- Keeps a drone's unfolded arm from dropping, and lets go when a finger pushes it. Four a year.
- Datum: its upright pivot, a 3 mm screw; x points outward along the arm, y away from it.
- It swings in a slot of the hub's cheek, 11.75 mm high, from x = −14 to 12. The cheek's inner face is at y = −6.
- The arm's hinge has its side at y = −6.5 and its underside 11 mm above the slot's floor, with a seat that slopes by 10° along the swing. It presses down with 55 N.
- Released, the plate must clear the hinge's side within 35° of swing.
- A rubber band pulls it shut from a screw at (10.5, 0.5), just under the hub, whose underside is 10 mm below the slot's floor.
- The hub's flank is a hollow curve of 69 mm radius about (15, 75).
- Play and print error add up to 0.9 mm. Light rain.

The nose must reach under the hinge, yet leave it within 35°. With a radius of 11.6 mm and its tip at −65°, it reaches y = −10.5, or 4 mm under the hinge. Swung by 35°, the tip is at y = −5.8 and clear.

The nose slopes by 10°. It can swing 25° beyond its nominal place, which lifts it by 11.6 × 0.436 × tan 10° = 0.9 mm and takes up the play. The slope is shallow enough for friction to resist slipping back.

The plate is 11.3 mm thick, which leaves 0.45 mm in the slot. A tail reaches 19 mm away from the arm. Its round boss, 8.3 mm across, runs down to the hub's underside, where it holds the band's screw and gives the finger a grip. The boss meets the flank at 35° and so ends the swing.

PA12 powder printing forms the sloping nose and the hanging boss in one piece, without supports.

CAD program (CadQuery, mm):

```python
"""Left lock plate."""

from math import acos, cos, degrees, hypot, radians, sin, tan
import cadquery as cq

HUB_R = 95
HUB_BOTTOM = -37
CHEEK_OUT = 26
BAND_PILOT = 2
WAIST_R = HUB_R - CHEEK_OUT
LOCK_AT, LOCK_SWING = (80, 20), 35
SLOT_X, SLOT_Z = (66, 92), (-27, -15.25)
LOCK_T, LOCK_EYE_R, NOSE_R, NOSE_ANGLE, TAIL_L = 11.3, 5.5, 11.6, 65, 19
WEDGE, WEDGE_SPARE = 10, 25  # slope of the nose, and the swing that it has in hand to take up 0.9 of play
LOCK_BORE = 3.3
BAND_SCREW_L = 8
TAIL_R = WAIST_R - hypot(HUB_R - LOCK_AT[0] + TAIL_L * sin(radians(LOCK_SWING)), HUB_R - LOCK_AT[1] - TAIL_L * cos(radians(LOCK_SWING)))
HINGE_W = 27
HINGE_R = 16


def toward(angle, length=1):
    return cq.Vector(cos(radians(angle)), sin(radians(angle))) * length


def wedge(side, pivot):
    """The sloping face on which a lock's nose meets the hinge, placed from the foot of the lock's pivot."""
    turn = degrees(acos((LOCK_AT[1] - HINGE_W / 2) / NOSE_R)) - 90
    edge, rise = toward(side * turn, NOSE_R), toward(side * (turn + 90), tan(radians(WEDGE)))
    return cq.Plane(origin=pivot + edge + cq.Vector(0, 0, -HINGE_R - SLOT_Z[0]), xDir=edge, normal=cq.Vector(0, 0, 1) - rise)


tip = toward(-NOSE_ANGLE, NOSE_R)
shoulder = [toward(WEDGE_SPARE, SLOT_X[1] - LOCK_AT[0]) + toward(WEDGE_SPARE + 90, y) for y in (7, 2)]  # meets the slot's end if no arm is fitted

plate = (
    cq.Workplane("XY")
    .polyline([tip, toward(-90 - LOCK_SWING, LOCK_EYE_R), (-TAIL_R + 0.5, 0), (-TAIL_R + 0.5, TAIL_L), (2, TAIL_L + 2), *shoulder, (NOSE_R, 0)])
    .threePointArc(toward(-NOSE_ANGLE / 2, NOSE_R), tip)
    .close()
    .extrude(LOCK_T)
    .moveTo(0, 0)
    .circle(LOCK_EYE_R)
    .extrude(LOCK_T)
    .cut(cq.Workplane(wedge(1, cq.Vector())).rect(100, 100).extrude(20))
)

# finger boss, which takes the band's screw
plate = (
    plate.copyWorkplane(cq.Workplane("XY", origin=(0, 0, HUB_BOTTOM - SLOT_Z[0])))
    .moveTo(0, TAIL_L)
    .circle(TAIL_R)
    .extrude(LOCK_T + SLOT_Z[0] - HUB_BOTTOM)
    .moveTo(0, TAIL_L)
    .circle(BAND_PILOT / 2)
    .cutBlind(BAND_SCREW_L - 1)
    .moveTo(0, 0)
    .circle(LOCK_BORE / 2)
    .cutThruAll()
)

result = plate
```
